Five small pulleys a year are needed to drive a solid 6 mm round belt from a stepper motor. From the motor's face, its 8 mm shaft stands out 21 mm, with a flat 3.5 mm from the axis over the outer 15 mm; the belt's middle must run at 10.5 mm, on a pitch diameter of 40 mm. A bracket 2.3 mm thick covers the face, and its screws and nuts on a 47.14 mm square, about 8 mm across, reach out to 6.2 mm. The motor can give up to 1.1 N·m, the two strands together pull about 76 N, and the pulley must come off with a hand key.

The pulley is turned from acetal, with groove and bore in one chucking so that the belt runs true. The bore is 8.02 mm for the 8 mm shaft.

A width of 13 mm puts it between 4 and 17 mm from the motor's face, 1.7 mm clear of the bracket. At 44 mm across it passes inside the screw heads. The 40 degree vee grips the cord by its flanks, and the floor lies 4.5 mm under the cord's middle.

One M4 set screw holds it on the shaft's flat. Its hole goes in through the groove's floor, the only way in that needs no hub. A 10 mm screw ends 2 mm below the floor, so the cord never touches it. The belt has to come off first.

The pitch diameter is only 6.7 times the cord's thickness. That bends the cord sharply, so the cord is treated as a wear part.

The model, in build123d:

```python
"""Motor pulley; z = 0 is the belt's middle, 10.5 mm from the motor's face. Its set screw goes in through the groove's floor"""

import math
from build123d import *

BELT_D = 6
PULLEY_W = 13
VEE_ANGLE, VEE_FLOOR = 40, 4.5  # the cord wedges between the flanks; the floor lies this far under its middle
SMALL_D, SMALL_PITCH, SMALL_SCREW = 44, 40, 4
MOTOR_SHAFT = 8
UP = (Align.CENTER, Align.CENTER, Align.MIN)


def sin(degrees):
    return math.sin(math.radians(degrees))


def cos(degrees):
    return math.cos(math.radians(degrees))


def half_section(*points):
    """A closed outline of (radius, z) points, to revolve about z."""
    with BuildSketch(Plane.XZ) as section:
        with BuildLine():
            Polyline(*points, close=True)
        make_face()
    return section.sketch


PULLEY_EDGE = 1.5


def vee_half_width(pitch, radius):
    """Half the groove's width at a radius; its flanks touch the cord, whose middle lies on the pitch circle."""
    return (BELT_D / 2 + (radius - pitch / 2) * sin(VEE_ANGLE / 2)) / cos(VEE_ANGLE / 2)


def pulley(outside, pitch):
    """A vee-grooved wheel for the round belt."""
    flank = [(r, vee_half_width(pitch, r)) for r in (pitch / 2 - VEE_FLOOR, outside / 2 + 1)]
    with BuildPart() as wheel:
        Cylinder(outside / 2, PULLEY_W)
        fillet(wheel.edges().filter_by(GeomType.CIRCLE), PULLEY_EDGE)
        revolve(half_section(*flank, *[(r, -z) for r, z in flank[::-1]]), Axis.Z, mode=Mode.SUBTRACT)
    return wheel.part


SMALL_BORE = MOTOR_SHAFT + 0.02

with BuildPart() as wheel:
    add(pulley(SMALL_D, SMALL_PITCH))
    Hole(SMALL_BORE / 2)
    chamfer(wheel.edges().filter_by(GeomType.CIRCLE).filter_by(lambda e: e.is_closed).sort_by(SortBy.RADIUS)[:2], 0.5)
    with Locations(Rot(0, 90, 0)):
        Cylinder(SMALL_SCREW / 2, SMALL_D, align=UP, mode=Mode.SUBTRACT)

result = wheel.part
```
